In a 15 mm air lift, this part joins the cylinder to the guide and carries two rods that hold a wafer fork. The datum is the cylinder's axis and the top of its push rod's head, lift down.

- Push rod: head 10 mm across and 2.7 high on a 5 mm neck, 4.3 long. It must push and pull, yet float sideways.
- Guide block: 27 mm wide, 45 long, mounting face 11 mm behind the axis, centre 16 mm up. It has four M3 threads, 4 deep, on 20 x 20 mm. The fork's level depends on this joint.
- Rods: 10 mm with M5 studs 8 mm long, 11 mm either side of the axis, seated 42 mm up.
- Room: 18 mm in front of the axis, 46 mm upward.
- Force: 80 N up, 60 N down; if one tip of the fork is blocked, 6.5 N m front to back and 5.9 N m sideways.
- Make 300 a year, for cleanroom use.

One milled aluminium block, 32 mm wide and 48 high, does all three jobs. Seat and outline are cut in one holding, so the rods' face is square to the guide.

The guide block lies in a 2 mm deep seat, 27.3 mm wide. It is pressed to one shoulder while the screws are tightened, which sets the fork level; the other side keeps 0.3 mm free. Four M3 screws come from the front, with heads sunk 5 mm. With one tip blocked, two screws each take 6.5 N m / 20 mm / 2 = 160 N of pull, and all four 100 N of shear.

Below, a T-slot takes the push rod: 6 mm wide for the neck, 12 for the head, each step 3 high. The rod floats 0.5 mm sideways with 0.3 mm of play in height, so a small misalignment doesn't load the guide.

The rods' M5 threads, 9.5 deep, end above the upper screw holes.

The model, in CadQuery:

```python
"""Carriage. z = 0 is its underside, 6 below the top of the push rod's head; CARRIAGE_Z and BLOCK_Z are heights above the machine's foot."""

import cadquery as cq

BOTH = (-1, 1)
PITCH = {2: 0.4, 2.5: 0.45, 3: 0.5, 4: 0.7, 5: 0.8, 6: 1, 8: 1.25}
CLEAR = {2: 2.4, 2.5: 2.9, 3: 3.4, 4: 4.5, 5: 5.5, 8: 9}
SUNK = {3: 6, 4: 8, 5: 9.5}
RODS = [(s * 11, 0) for s in BOTH]
CARRIAGE_Z, CARRIAGE_H, CARRIAGE_T, CARRIAGE_SUNK = 94, 48, 22, 5
T_NECK = 6
T_WIDTH = 12
T_STEP = 3
BLOCK_Z = 116
BLOCK_HOLES = 10
BLOCK_W = 27
BLOCK_SEAT = 2
GUIDE_RELIEF = 0.3  # the guide block is pressed to its seat's left shoulder while it is screwed tight, and stands free on the right
BLOCK_SEAT_W = BLOCK_W + GUIDE_RELIEF
STAND_W = 32


def corners(x, y):
    return [(x, y), (-x, y), (-x, -y), (x, -y)]


def slab(width, length, height, at=(0, 0, 0)):
    """A rectangle, extruded upwards."""
    return cq.Workplane("XY", origin=at).rect(width, length).extrude(height)


carriage = (
    slab(STAND_W, CARRIAGE_T + BLOCK_SEAT, CARRIAGE_H, (0, BLOCK_SEAT / 2, 0))
    .cut(slab(BLOCK_SEAT_W, BLOCK_SEAT, CARRIAGE_H, (GUIDE_RELIEF / 2, (CARRIAGE_T + BLOCK_SEAT) / 2, 0)))  # its left shoulder lies on the guide block, and so sets the fork level
    .cut(slab(T_NECK, CARRIAGE_T, T_STEP))  # T-slot in which the push rod floats
    .cut(slab(T_WIDTH, CARRIAGE_T, T_STEP, (0, 0, T_STEP)))
)

carriage = (
    carriage.copyWorkplane(cq.Workplane("XZ", origin=(0, -CARRIAGE_T / 2, BLOCK_Z - CARRIAGE_Z)))
    .pushPoints(corners(BLOCK_HOLES, BLOCK_HOLES))
    .cboreHole(CLEAR[3], SUNK[3], CARRIAGE_SUNK, CARRIAGE_T)
)

# Blind threads, drilled two pitches deeper.
carriage = (
    carriage.copyWorkplane(cq.Workplane("XY", origin=(0, 0, CARRIAGE_H)))
    .pushPoints(RODS)
    .cboreHole(5 - PITCH[5], 5, 9.5, 9.5 + 2 * PITCH[5])
)

result = carriage
```
